- Pulls a plastic crate inward by its short side and carries half its load, about 90 N as the robot lifts. 80 a year.
- Datum: top edge of the cylinder's yoke, at its middle, on its front face; depth down, mm.
- Yoke: M6 at x ±20.5, depths 8 and 39; 8 mm centring sleeves stand out 4 round the upper two.
- The crate's face lies in the datum plane. Its foot flange has a 4 mm, 45° chamfer underneath. Its stacking base, 18 in from that face, hangs 7 below the flange; the jaw must stay clear of it.
- Before lifting, the seam to the crate below is at depth 325.5, within about 1.2. The jaw must enter there, over the lower rim.
- Two welded ribs, 4 thick, stand outside at x ±50, with tabs 19 long at depths 86 and 210.
- Another jaw passes 102 to one side.
- Pull: 362 N, at worst at depth 315.
- Damp air, knocks from crates.

The jaw has to be thin at the seam and strong above it. I cut it from 5 mm S355 by laser, bend a lip on the brake and mill that to a wedge. Zinc goes on after the ribs are welded.

The lip reaches 17 mm under the crate. It is 0.4 mm thick at the tip and rises at 7 degrees, so it runs in under the chamfer and lifts the flange. Where the crate rests it is 2 mm thick. Its flat sole, at 324 mm, passes 1.5 mm over the lower rim.

The jaw is 194 mm wide at the crate, 5 mm short of its neighbour, and 116 mm at the stem.

Eight 35 mm holes save moving weight. At the top row the sheet alone would see 362 × 212 / (46 × 25/6) = 400 MPa, so it depends on the ribs. Their slots have 0.2 mm of play and relieved corners.

The part in OpenSCAD (millimetres):

```openscad
// End jaw.

$fn = 96;

CLEAR = 6.6;  // M6 clearance
SLIP = 0.05;
YOKE_H = 47;
YOKE_HOLES = [41, 31];
SLEEVE_D = 8;
JAW_T = 5;
JAW_R = 5;
SHEET_T = 4;
JAW_H = 324;
STEM_W = 116;
WIDE_W = 350;
END_W = 194;
SHOULDER = 156;
WING = 250;
// reach, thickness at the tip, degrees
LIP = 17;
LIP_TIP = 0.4;
LIP_SLOPE = 7;
LIP_CORNER = 4;
HOLE_D = 35;
HOLE_PITCH = 46;
FIRST_ROW = 103;
LOW_ROW = 271;
RIB_X = 50;
TABS = [86, 210];
TAB_L = 19;
TAB_PLAY = 0.2;
RELIEF_D = 3;
CORNER_R = 2;
QUARTERS = [[-1, -1], [1, -1], [1, 1], [-1, 1]];
eps = 0.1;

function grid(width, height) = [for (q = QUARTERS) [q[0] * width / 2, q[1] * height / 2]];

function arc(centre, r, start, end, steps = 24) =
    [for (i = [0 : steps]) let (a = start + (end - start) * i / steps) centre + r * [cos(a), sin(a)]];

// The corners of a symmetric outline from those of its right half.
function both_sides(half) =
    concat(half, [for (i = [len(half) - 1 : -1 : 0]) [-half[i][0], half[i][1]]]);

JAW_SCREWS = [for (p = grid(YOKE_HOLES[0], YOKE_HOLES[1])) [p[0], p[1] - YOKE_H / 2]];
JAW_SLEEVES = [JAW_SCREWS[2], JAW_SCREWS[3]];
STEM_HOLES = [for (k = [0 : 2], s = [-1, 1]) [s * HOLE_PITCH / 2, -FIRST_ROW - k * HOLE_PITCH]];
LOW_HOLES = [for (s = [-1, 1]) [s * HOLE_PITCH / 2, -LOW_ROW]];
LIP_HEEL = LIP_TIP + LIP * tan(LIP_SLOPE) - JAW_H;  // where the lip's slope meets the jaw's inner face

// Right half of the jaw's outline, run out below the sole; WING and WIDE_W only set the wing's slope.
function wing_corners(width, length) =
    let (wing = SHOULDER + (WING - SHOULDER) * (width - STEM_W) / (WIDE_W - STEM_W))
    [[STEM_W / 2, 0], [STEM_W / 2, -SHOULDER], [width / 2, -wing], [width / 2, -length]];

// A jaw seen from outside: lightening holes, screw holes, and slots with reliefs for the ribs' tabs.
module jaw_face(half, holes) {
    difference() {
        offset(r = -CORNER_R) offset(delta = CORNER_R)
            offset(r = CORNER_R) offset(delta = -CORNER_R)
                polygon(both_sides(half));
        for (p = holes)
            translate(p) circle(d = HOLE_D);
        for (p = JAW_SCREWS)
            translate(p) circle(d = CLEAR);
        for (depth = TABS, s = [-1, 1])
            translate([s * RIB_X, -depth]) {
                square([SHEET_T + TAB_PLAY, TAB_L + TAB_PLAY], center = true);
                for (p = grid(SHEET_T + TAB_PLAY, TAB_L + TAB_PLAY - RELIEF_D + 0.4))
                    translate(p) circle(d = RELIEF_D);
            }
    }
}

module sleeve_seats() {
    for (p = JAW_SLEEVES)
        translate([p[0], eps, p[1]])
            rotate([90, 0, 0])
                cylinder(d = SLEEVE_D + SLIP, h = JAW_T + 2 * eps);
}

// The jaw's section, with the lip bent out at the heel.
module side() {
    bend = [JAW_R, LIP_HEEL + JAW_R * tan(45 - LIP_SLOPE / 2)];
    tip = [LIP, LIP_TIP - JAW_H];
    under = -JAW_T * [sin(LIP_SLOPE), cos(LIP_SLOPE)];
    intersection() {
        polygon(concat(
            [[0, eps]],
            arc(bend, JAW_R, 180, 270 - LIP_SLOPE),
            [tip, tip + under],
            arc(bend, JAW_R + JAW_T, 270 - LIP_SLOPE, 180),
            [[-JAW_T, eps]]
        ));
        // the milled sole
        translate([-2 * JAW_T, -JAW_H])
            square([LIP + 4 * JAW_T, JAW_H + 1]);
    }
}

// Rounds the lip's two corners, square to its slope.
module lip_corners() {
    translate([0, LIP, LIP_TIP - JAW_H])
        rotate([-LIP_SLOPE, 0, 0])
            for (m = [0, 1])
                mirror([m, 0, 0])
                    translate([END_W / 2 - LIP_CORNER, -LIP_CORNER, -JAW_T - 1])
                        linear_extrude(JAW_T + 2)
                            difference() {
                                square(LIP_CORNER + eps);
                                circle(LIP_CORNER);
                            }
}

difference() {
    intersection() {
        rotate([90, 0, 90])
            linear_extrude(END_W + 2, center = true)
                side();
        rotate([90, 0, 0])
            linear_extrude(4 * LIP, center = true)
                jaw_face(wing_corners(END_W, JAW_H + LIP), concat(STEM_HOLES, LOW_HOLES));
    }
    lip_corners();
    sleeve_seats();
}
```
